- Static seal between the dry box of a pool robot, which holds motors and lithium cells, and its screwed cover.
- Groove in the box: 3.6 mm wide, 2.4 mm deep. Its centre line is a rectangle of 125.8 x 234.1 mm with corners of 7.1 mm radius.
- The cover is flat and closes face to face on the box, with a screw every 40 to 60 mm.
- Water presses from outside with 0.25 bar; gas from inside with up to 0.2 bar before a valve opens.
- It must survive reopening for a new battery, and years in chlorinated water.
- 20,000 a year.

Pressure can come from either side, so the seal has to work by its own squeeze. A round cord of 3 mm in a 2.4 mm groove is squeezed by 20% once the faces meet, whatever the screws' torque. Its section is 7.1 mm² in a groove of 8.6 mm², so the rubber has room to spread and can't hold the cover off.

Silicone stays soft and takes little set, which suits a joint that is opened after years and closed again.

Cord cut to length would leave a butt joint, the likeliest place for a leak. I mould it as a closed loop in the groove's own shape, so the corners lie in place without being stretched. The mould parts at mid-height: any flash then points sideways into the groove's spare room, clear of the two lines that seal.

CAD program (FreeCAD, mm):

```python
"""Box gasket. A round silicone cord, drawn free: the cover squeezes it by a fifth."""

import FreeCAD as App
import Part
from FreeCAD import Vector
from math import radians, tan

DRAFT = 1
BOX_X0 = 23.5
BOX_X1 = 145
BOX_Y = 114.9
BOX_Z0 = 21
BOX_Z1 = 144
BOX_R = 5
BOX_LEAN = (BOX_Z1 - BOX_Z0) * tan(radians(DRAFT))
GASKET_D = 3


def box_rim(out):
    """The outline of the box's top edge, moved out by so much."""
    grow = BOX_LEAN + out
    x0, x1, y = BOX_X0 - grow, BOX_X1 + grow, BOX_Y + grow
    r = BOX_R + grow
    up = Vector(0, 0, 1)
    return Part.Wire([
        Part.makeLine(Vector(x0 + r, -y, 0), Vector(x1 - r, -y, 0)),
        Part.makeCircle(r, Vector(x1 - r, -y + r, 0), up, 270, 360),
        Part.makeLine(Vector(x1, -y + r, 0), Vector(x1, y - r, 0)),
        Part.makeCircle(r, Vector(x1 - r, y - r, 0), up, 0, 90),
        Part.makeLine(Vector(x1 - r, y, 0), Vector(x0 + r, y, 0)),
        Part.makeCircle(r, Vector(x0 + r, y - r, 0), up, 90, 180),
        Part.makeLine(Vector(x0, y - r, 0), Vector(x0, -y + r, 0)),
        Part.makeCircle(r, Vector(x0 + r, -y + r, 0), up, 180, 270),
    ])


path = box_rim(0)
start = Vector(BOX_X0 + BOX_R, -BOX_Y - BOX_LEAN, 0)
profile = Part.Wire([Part.makeCircle(GASKET_D / 2, start, Vector(1, 0, 0))])
gasket = path.makePipeShell([profile], True, False)

result = gasket
Part.show(result)
```
